Turning a knob moves a microscope's plate drive 77 mm front to back, by rolling a pinion along a fixed rack; design the rack. The steel pinion has 23 teeth of module 0.5 at 20°, is 7.3 mm wide, and its centre travels from 48.5 mm in front of a datum to 28.5 mm behind it. The rack's flat seat lies 12.25 mm from the pitch line. Two M3 screws come through the seat, 42 mm in front of the datum and 23 mm behind it, and stand 4 mm proud. The moving slide leaves a channel that ends 1.5 mm beyond the pitch line, on the pinion's side. Normal tooth force is 9 N, or about 50 N if a user forces the knob at a stop. The drive is lightly greased, and 1,000 racks are needed a year.

The teeth must outlast the pinion's travel at both ends. The pinion's tip circle dips into the rack over 3.4 mm each side of its centre, so I cut 58 gaps, which run about 7 mm past each end position. The bar is 94 mm long.

It is 6 mm wide, so the 7.3 mm pinion covers it fully. At 50 N, with a form factor of 0.4, a tooth bears 50 / (6 × 0.5 × 0.4) = 42 MPa, which brass C360 takes easily. Brass also cuts cleanly and runs well against a steel pinion.

The body is milled from bar to put the pitch line 12.25 mm above the seat, and the teeth are milled straight across, with free run-out on both sides. Two M3 holes are tapped 8 mm deep from the back. They leave 3.6 mm under the tooth roots, so the screws cannot disturb the teeth.

The part in CadQuery (millimetres):

```python
"""Y rack."""

import cadquery as cq
import math

KNOB_X = 126
KNOB_Y = 72
Y_RAIL_X = 108
Y_RACK_SCREWS = (30, 95)
RACK_M = 0.5
PINION_Z = 23
PINION_R = RACK_M * PINION_Z / 2


def rack(x0, x1, depth, width, first, last):
    """A rack along x with its pitch line on the axis and its teeth toward +z; gaps first to last, gap 0 at the origin."""
    half, slope = math.pi * RACK_M / 4, math.tan(math.radians(20)) * RACK_M
    gap = [(-half - slope, RACK_M), (1.25 * slope - half, -1.25 * RACK_M), (half - 1.25 * slope, -1.25 * RACK_M), (half + slope, RACK_M)]
    teeth = [(x + k * math.pi * RACK_M, z) for k in range(first, last + 1) for x, z in gap]
    return (
        cq.Workplane("XZ")
        .polyline([(x0, -depth), (x0, RACK_M), *teeth, (x1, RACK_M), (x1, -depth)])
        .close()
        .extrude(width / 2, both=True)
    )


depth = KNOB_X - PINION_R - Y_RAIL_X
result = (
    rack(-57, 37, depth, 6, -35, 22)
    .copyWorkplane(cq.Workplane("XY", origin=(0, 0, -depth)))
    .pushPoints([(y - KNOB_Y, 0) for y in Y_RACK_SCREWS])
    .circle(3 / 2)
    .cutBlind(8)
)
```
